- Takes torque from a spur gear into a planetary wheel hub on an AGV: 7.2 Nm steady, 21.6 Nm peak, both ways, 1,000 rpm.
- Positions along its axis, from the motor's flange face:
  - 6 to 12 mm: ball bearing 10 x 22 x 6
  - 13 to 33 mm: spur gear, bore 14 mm, keyway 5 mm wide and 2.3 mm deep
  - 43 to 50 mm: ball bearing 20 x 32 x 7
  - 50 to 88 mm: fixed carrier, bore 29 mm
  - 73.1 to 86.9 mm: three planets of 36 teeth, module 1, 20° pressure angle, 27 mm off the axis
- The spur gear is fitted to the shaft first, then both bearings, all before the shaft goes into the case; the larger bearing comes on from the planets' end.
- Greased for life. Yearly need: 600.

Planets of 36 teeth at 27 mm leave 18 teeth for the sun. That is too small to bore and key, so the teeth are cut on the shaft itself. It is turned from 16MnCr5 from both ends, hobbed and case-hardened, and the journals are ground in one holding.

The order of fitting sets the diameters. The tips are trimmed to 19.9 mm, so the 20 mm bearing slides over them to its seat. A 24 mm collar, 10 mm long, stands between that bearing and the spur gear and locates both.

The neck before the teeth is 15 mm, just under their 15.5 mm root, so the hob runs out freely. The thinnest section that carries torque is the gear's 14 mm seat: on the 11 mm left under the key, 21.6 Nm gives about 83 MPa.

The teeth run from 72.5 to 87.5 mm and cover the planets' full width. A 5 x 16 mm key seat, 3 mm deep, drives from the spur gear.

CAD program (CadQuery, mm):

```python
"""Sun shaft."""

from math import acos, cos, degrees, pi, radians, sin, tan
import cadquery as cq


def polar(radius, angle):
    return radius * cos(radians(angle)), radius * sin(radians(angle))


EDGE = 0.5  # lead-in chamfer
K5 = 0.01
PRESSURE_ANGLE, BACKLASH = 20, 0.08
OUTPUT_KEY = (5, 16, 23, 3, 2.3)
HUB_M = 1
SUN_TEETH = 18
COVER_T = 12
SMALL_BEARING = (10, 22, 6)
SUN_BEARING = (20, 32, 7)
COVER_SEAT = COVER_T - SMALL_BEARING[2]
OUTPUT_HUB_END = 33
SUN_SEAT = 43
OUTPUT_SEAT = 14
HUB_FACE = (72, 88)
SUN_SHAFT = [(SMALL_BEARING[0] + K5, COVER_SEAT, COVER_T),
             (OUTPUT_SEAT + 0.02, COVER_T, OUTPUT_HUB_END), (24, OUTPUT_HUB_END, SUN_SEAT),
             (SUN_BEARING[0] + K5, SUN_SEAT, SUN_SEAT + SUN_BEARING[2]), (15, SUN_SEAT + SUN_BEARING[2], HUB_FACE[0] + 0.5),
             (HUB_M * (SUN_TEETH + 2) - 0.1, HUB_FACE[0] + 0.5, HUB_FACE[1] - 0.5)]


def contour(steps):
    """Radius and height along stepped diameters (d, from, to)."""
    points = []
    for k, (d, z0, z1) in enumerate(steps):
        r = d / 2
        first = k == 0 or d > steps[k - 1][0]
        last = k == len(steps) - 1 or d > steps[k + 1][0]
        points += [(r - EDGE, z0), (r, z0 + EDGE)] if first else [(r, z0)]
        points += [(r, z1 - EDGE), (r - EDGE, z1)] if last else [(r, z1)]
    return points


def turned(steps):
    """A solid turned piece about Z."""
    outer = contour(steps)
    points = [(0, outer[0][1]), *outer, (0, outer[-1][1])]
    return cq.Workplane("XZ").polyline(points).close().revolve(360, (0, 0), (0, 1))


def flank(module, teeth, low, high, thinner):
    """Radius and half the tooth's angle at three points of an involute flank."""
    pitch, alpha = module * teeth / 2, radians(PRESSURE_ANGLE)
    base = pitch * cos(alpha)
    start = max(low, base)
    half = (pi * module / 2 - thinner) / (2 * pitch) + tan(alpha) - alpha
    radii = [start, start + 0.4 * (high - start), high]
    return [(r, degrees(half - tan(acos(base / r)) + acos(base / r))) for r in radii]


def tooth_gaps(module, teeth, z0, z1):
    """All that lies round the teeth of a spur gear, from z0 to z1, with a tooth on +X."""
    root, step = module * (teeth / 2 - 1.25), 360 / teeth
    side = flank(module, teeth, root, module * (teeth / 2 + 1.1), BACKLASH)
    side = [(root, side[0][1])] + side
    gaps = cq.Workplane("XY", origin=(0, 0, z0)).circle(module * (teeth / 2 + 3))
    for k in range(teeth):
        falling = [polar(r, k * step + a) for r, a in side[::-1]]
        rising = [polar(r, (k + 1) * step - a) for r, a in side]
        gaps = gaps.moveTo(*falling[0]) if k == 0 else gaps.lineTo(*falling[0])
        gaps = (
            gaps.threePointArc(falling[1], falling[2])
            .lineTo(*falling[3])
            .lineTo(*rising[0])
            .lineTo(*rising[1])
            .threePointArc(rising[2], rising[3])
        )
    return gaps.close().extrude(z1 - z0)


def key_seat(key, shaft_d):
    """A round-ended key on the floor of its seat, on the +X side of the shaft."""
    floor = cq.Plane(origin=(shaft_d / 2 - key[3], 0, key[2]), xDir=(0, 0, 1), normal=(1, 0, 0))
    return cq.Workplane(floor).slot2D(key[1], key[0]).extrude(key[0])


result = (
    turned(SUN_SHAFT)
    .cut(key_seat(OUTPUT_KEY, OUTPUT_SEAT))
    .cut(tooth_gaps(HUB_M, SUN_TEETH, *SUN_SHAFT[-1][1:]))
)
```
